Design the cross wall behind a drone's camera bay; 60 a year. It ties the tail's floor and two side frames to the skins.

Datum: centre line and the skins' parting plane. Inside the skins there is room up to 59 mm above and 66 below at the centre, 45 and 54 at 50 mm out, 24 and 31 at 100, 14 and 16 at 150. Root fittings begin 185 mm out.

A 3 mm floor meets the rear face, its underside 22 mm below datum, with two tabs 30 mm wide centred 50 mm out. The side frames, 3 mm thick, cross at 111 mm out, slanting 16 degrees. They come down from above and are notched up to 14 mm below datum.

Battery leads pass near the centre, about 20 mm up. Wing leads pass 83 to 105 mm out, about 10 mm up. A touchdown puts 170 N upward on the tail, 177 mm behind. Damp air is possible.

The touchdown brings 170 x 0.177 = 30 N m to this wall, mostly through the floor and the side frames, so the joints matter more than the plate. I laser-cut it from 3 mm plywood, which bonds well to its neighbours, and varnish it against damp except on the bonding faces.

The outline follows both skins, to be glued all round, and stops 184 mm out, clear of the root fittings. Two mortises, 30.2 x 3.2 mm, take the floor's tabs. The side frames drop into slots that are open at the top and end 14 mm below datum, so each joint is halved. A 3 mm frame slanting at 16 degrees needs a slot 4.2 mm wide through 3 mm of wall.

A central window, 92 x 48 mm with 14 mm corners, passes the battery leads. Two side windows, from 68 to 111 mm out, pass the wing leads and run into the slots. Between them, posts 22 mm wide join the top of the wall to the floor. A 26 mm hole below the floor saves weight.

The model, in CadQuery:

```python
"""Rear bulkhead."""

import math
import cadquery as cq

SKIN = 0.7
BOND, GLUE = 0.08, 0.1  # half the bond line between two skins; the bond line under a skin
INSIDE = SKIN + GLUE
EDGE_LAND = 0.45  # each skin's thickness at the trailing edge
PLY, SLOT_PLAY = 3, 0.2
BODY_STEP = 25
BODY_ROWS = [(0, 975, 65, 69), (8, 912, 63, 68), (24, 830, 59, 64), (50, 774, 52, 57), (85, 734, 44, 47), (125, 708, 37, 36),
             (166, 692, 33, 29), (200, 684, 31, 25), (228, 681, 30, 23), (248, 685, 29, 22), (262, 692, 28, 22)]
ROOT_X = 200
POD_FORM = {1: (0.5, 0.35), -1: (0.5, 0.2)}  # power of the run-out and taper of the centre section's upper and lower side
FOIL_FORM = {1: (1.1, 0.15), -1: (0.9, 0)}  # the same for the wing, whose camber is reflexed
BULKHEAD_Y = {"Nose": 99, "Front": 185, "Middle": 476, "Rear": 582, "Tail": 728}
TRAY_Z = -22
TRAY_TAB = (50, 30)
LONGERON_X = 141
LONGERON_ANGLE = 16
LONGERON_HALVING_Z = -14


def cos(a):
    return math.cos(math.radians(a))


def tan(a):
    return math.tan(math.radians(a))


def faired(rows, x):
    """The row at x on smooth curves through rows whose first value is their station."""
    k = max(0, min(len(rows) - 2, sum(r[0] <= x for r in rows) - 1))
    before, a, b, after = rows[max(k - 1, 0)], rows[k], rows[k + 1], rows[min(k + 2, len(rows) - 1)]
    h = b[0] - a[0]
    t = (x - a[0]) / h
    return [(1 + 2 * t) * (1 - t) ** 2 * a[i] + t * t * (3 - 2 * t) * b[i] + h * t * (1 - t) ** 2 * (b[i] - before[i]) / (b[0] - before[0])
            + h * t * t * (t - 1) * (after[i] - a[i]) / (after[0] - a[0]) for i in range(1, len(a))]


def body_lines(x):
    """Leading edge, trailing edge, height, depth, and how far the section has turned from the wing's into the centre's."""
    rows = [(k * BODY_STEP, *BODY_ROWS[abs(k)]) for k in range(-1, len(BODY_ROWS))]
    return (*faired(rows, abs(x)), cos(90 * min(abs(x) / ROOT_X, 1)) ** 2)


def surface_z(lines, x, y, side):
    """Height of the outside above (side 1) or below (side -1) the parting plane."""
    le, te, height, depth, pod = lines(x)
    power, taper = (w + (c - w) * pod for w, c in zip(FOIL_FORM[side], POD_FORM[side]))
    form = lambda s: math.sqrt(s) * ((1.004 - s) ** power - 0.004 ** power) * (1 - taper * s)
    s = min(max((y - le) / (te - le), 0), 1)
    return side * (BOND + (height if side > 0 else depth) * form(s) / form(1 / 3) + EDGE_LAND * math.sqrt(s))


def under_skin(lines, x, y, side, inset=INSIDE):
    """Height of what is bonded under the skin."""
    slopes = [surface_z(lines, x + dx, y + dy, side) - surface_z(lines, x - dx, y - dy, side) for dx, dy in ((0.5, 0), (0, 0.5))]
    return surface_z(lines, x, y, side) - side * inset * math.hypot(1, *slopes)


def spaced(a, b, count):
    return [a + (b - a) * k / count for k in range(count + 1)]


def bulkhead_edge(y, thickness, reach, side):
    """Points along the upper (side 1) or lower (side -1) edge, clear of the skin on both faces of the plywood."""
    return [(x, side * min(side * under_skin(body_lines, x, v, side) for v in (y, y + thickness))) for x in spaced(-reach, reach, 32)]


SIDES = (1, -1)


def crossing(width, sweep):
    """Length of the slot in plywood that a thing of this width needs where it crosses at a slant."""
    return width / cos(sweep) + PLY * tan(sweep) + SLOT_PLAY


y = BULKHEAD_Y["Rear"]
plane = cq.Plane(origin=(0, y, 0), xDir=(1, 0, 0), normal=(0, -1, 0))

upper, lower = (bulkhead_edge(y, PLY, ROOT_X - 16, side) for side in SIDES)
blank = (
    cq.Workplane(plane)
    .moveTo(*upper[0])
    .spline(upper[1:], includeCurrent=True)
    .lineTo(*lower[-1])
    .spline(lower[-2::-1], includeCurrent=True)
    .close()
    .extrude(-PLY)
)

middle_window = cq.Workplane(plane).moveTo(0, 16).rect(92, 48).extrude(-PLY).edges("|Y").fillet(14)
round_hole = cq.Workplane(plane).moveTo(0, -43).circle(26 / 2).extrude(-PLY)
side_window = cq.Workplane(plane).moveTo(89.5, 4).rect(43, 26).extrude(-PLY).edges("|Y and <X").fillet(9)

slot_x = LONGERON_X - (y + PLY / 2 - (BULKHEAD_Y["Middle"] + PLY)) * tan(LONGERON_ANGLE)
slot_top = 90
longeron_slots = (
    cq.Workplane(plane)
    .pushPoints([(s * slot_x, (LONGERON_HALVING_Z + slot_top) / 2) for s in SIDES])
    .rect(crossing(PLY, LONGERON_ANGLE), slot_top - LONGERON_HALVING_Z)
    .extrude(-PLY)
)

tab_x, tab_width = TRAY_TAB
mortises = (
    cq.Workplane(plane)
    .pushPoints([(s * tab_x, TRAY_Z + (PLY + SLOT_PLAY) / 2) for s in SIDES])
    .rect(tab_width + SLOT_PLAY, PLY + SLOT_PLAY)
    .extrude(-PLY)
)

result = (
    blank
    .cut(middle_window)
    .cut(round_hole)
    .cut(side_window)
    .cut(side_window.mirror("YZ"))
    .cut(longeron_slots)
    .cut(mortises)
)
```
